At each end of a small table, a rail closes the gap between two leg heads that lean towards each other by 9 degrees. Their facing sides are 76 mm apart at the level of the rail's upper edge and 97 mm apart 65 mm below it; they are flat for 78 mm down. With the table open, a raised leaf rests on this upper edge and on the legs beside it, and may press with 90 N. The rail also keeps the legs at their angle. It is used indoors, and 800 are needed a year.

The ends have to follow the legs, so the rail is sawn at 9 degrees at both ends, from an oak strip of 65 x 20 mm. It is 86.5 mm long at mid-height.

Strength is no issue over so short a span: 90 N in the middle gives 90 × 97 / 4 / (20 × 65² / 6) = 0.15 MPa. The height serves the joints instead. It spaces three 8 mm dowels 18 mm apart at each end, which hold the legs' angle better than a shallow rail with one or two.

The holes run level, 25 mm deep from each end. At the uppermost pair, where the rail is shortest, 31 mm of solid wood remains between them. The edges are rounded to 2 mm. Paint covers the rail except on its upper edge, which is masked for the leaf to slide on.

The model, in CadQuery:

```python
"""Short apron, the rail between two leg heads.

The origin is at the middle of its length, height and thickness, so its upper edge is at z = 32.5.
leg_y and between_legs take heights above the floor.
"""

import math
import cadquery as cq

HEIGHT = 450
PANEL_T = 20
FRAME_H = HEIGHT - PANEL_T
LEG = 45
FOOT_Y = 129
SPLAY = 9
ARRIS_R = 2  # on legs and rails
APRON_H, BOARD_T = 65, 20
APRON_Z = FRAME_H - APRON_H / 2
DOWEL_D = 8
DOWEL_L = 40
IN_LEG = 16
GLUE_ROOM = 1
APRON_DOWELS = (-20, -2, 16)
SLOPE = math.tan(math.radians(SPLAY))
LEG_ACROSS = LEG / math.cos(math.radians(SPLAY))


def leg_y(z):
    """How far a leg's axis stands from the middle at that height."""
    return FOOT_Y - z * SLOPE


def between_legs(z):
    """Half the length of a short rail at that height."""
    return leg_y(z) - LEG_ACROSS / 2


SHORT_APRON_SEATS = [(s * between_legs(APRON_Z + z), 0, z) for s in (-1, 1) for z in APRON_DOWELS]
RAIL_BORE = DOWEL_L - IN_LEG + GLUE_ROOM
thickness = BOARD_T
height = APRON_H
length = 2 * between_legs(APRON_Z)
mitre = SPLAY
seats = SHORT_APRON_SEATS

lean = height / 2 * math.tan(math.radians(mitre))
top = length / 2 - lean
bottom = length / 2 + lean

rail = (
    cq.Workplane("XZ")
    .polyline([(-bottom, -height / 2), (bottom, -height / 2), (top, height / 2), (-top, height / 2)])
    .close()
    .extrude(thickness / 2, both=True)
    .edges("|X")
    .fillet(ARRIS_R)
)
for seat in seats:
    # the bore also runs outwards, to clear the mitred end
    bore = cq.Workplane("YZ", origin=seat).circle(DOWEL_D / 2).extrude(RAIL_BORE, both=True)
    rail = rail.cut(bore)

result = rail
```
